A small circuit board keeps 13.56 MHz out of a 1,000 V supply. It needs a shielding enclosure under the earthed floor plate of an RF housing.

Origin: a point on the plate's underside, with z pointing down.
- The board is 62 x 32 mm, centred at y = 5, on spacers 6 mm high.
- A lead comes through a 6 mm hole in the plate at (-20, -17).
- The plate offers M3 threads at (-37.5, 19) and (37.5, -19), 7.9 mm deep.
- A high-voltage jack faces -y, with its axis at x = 16, z = 20. It has an M10x1 thread 4 mm long and a hexagon 13 mm across flats.
- A flat lid closes the bottom, with screw holes at (-37.5, -19) and (37.5, 19).
- An air cylinder stands at y = 32 and beyond.
- The board must be reachable without taking off the plate.

Make 200 a year.

The plate already forms one side of the shield and the lid another, so the box is only a frame, open at both ends. It is milled from 6061-T6 and left bare for electrical contact.

Outside it measures 84 x 52 x 28 mm. The opening of 66 x 46 mm leaves 2 mm beside the board's ends and 12 mm in front of it for the jack's solder end and the lead. The long walls are 3 mm thick, which gives the jack three turns of thread.

The end walls are 9 mm thick because all four screws run in them. Two diagonal corners have counterbored holes up to the plate; the other two have M3 threads for the lid. The lid therefore comes off while the box stays in place.

The height follows from the jack: its hexagon reaches z = 27.5 across corners, just inside 28 mm.

The model, in build123d:

```python
"""Filter box."""

from functools import cache
from build123d import *

Y = Vector(0, 1, 0)
Z = Vector(0, 0, 1)
BOTH = (-1, 1)
FILTER_BOX = (84, 52)
FILTER_ROOM = (66, 46)
FILTER_H = 28
FILTER_SCREW = (37.5, 19)
HV_JACK_AT = (16, 20)
CLEARANCE = {3: 3.4, 4: 4.5, 5: 5.5, 6: 6.6, 8: 9, 10: 11}
CAP_HEAD = {3: (5.5, 2.5), 4: (7, 3), 5: (8.5, 4), 6: (10, 5), 10: (16, 8)}  # across, key


def aim(at, way, x=None):
    """The place at a point whose z runs along way."""
    return Plane(at, x_dir=x, z_dir=way).location


def about(size, middle=0):
    return middle - size / 2, middle + size / 2


def rod(d, places, way, length, mode=Mode.ADD):
    with Locations(*[aim(at, way) for at in places]):
        Cylinder(d / 2, length, align=(Align.CENTER, Align.CENTER, Align.MIN), mode=mode)


def drill(d, places, way, depth):
    rod(d, places, way, depth, Mode.SUBTRACT)


def tap(thread, places, way, depth):
    drill(thread, places, way, depth)


def clear(thread, places, way, depth, sunk=0):
    """Clearance holes, counterbored for a cap screw if sunk."""
    drill(CLEARANCE[thread], places, way, depth)
    if sunk:
        drill(CAP_HEAD[thread][0] + 1, places, way, sunk)


def raise_sketch(sketch, span, plane=Plane.XY, mode=Mode.ADD):
    add(extrude(plane.offset(span[0]) * sketch, amount=span[1] - span[0], dir=plane.z_dir, mode=Mode.PRIVATE), mode=mode)


def block(xs, ys, zs, r=0, along="z", mode=Mode.ADD):
    """A block between limits; r rounds the edges along one axis."""
    plane, us, vs, span = {"x": (Plane.YZ, ys, zs, xs), "y": (Plane.ZX, zs, xs, ys), "z": (Plane.XY, xs, ys, zs)}[along]
    with BuildSketch() as outline:
        with Locations((sum(us) / 2, sum(vs) / 2)):
            RectangleRounded(us[1] - us[0], vs[1] - vs[0], r) if r else Rectangle(us[1] - us[0], vs[1] - vs[0])
    raise_sketch(outline.sketch, span, plane, mode)


def pocket(xs, ys, zs, r=0, along="z"):
    block(xs, ys, zs, r, along, Mode.SUBTRACT)


FILTER_BOX_SCREWS, FILTER_LID_SCREWS = ([Vector(s * FILTER_SCREW[0], s * diagonal * FILTER_SCREW[1]) for s in BOTH] for diagonal in BOTH)


@cache
def make_filter_box():
    with BuildPart() as box:
        block(*map(about, FILTER_BOX), (0, FILTER_H), 4)
        pocket(*map(about, FILTER_ROOM), (0, FILTER_H), 5)
        clear(3, [at + Z * FILTER_H for at in FILTER_BOX_SCREWS], -Z, FILTER_H, 4)
        tap(3, [at + Z * FILTER_H for at in FILTER_LID_SCREWS], -Z, 9)
        tap(10, [(HV_JACK_AT[0], -FILTER_BOX[1] / 2, HV_JACK_AT[1])], Y, 5)
    return box.part


result = make_filter_box()
```
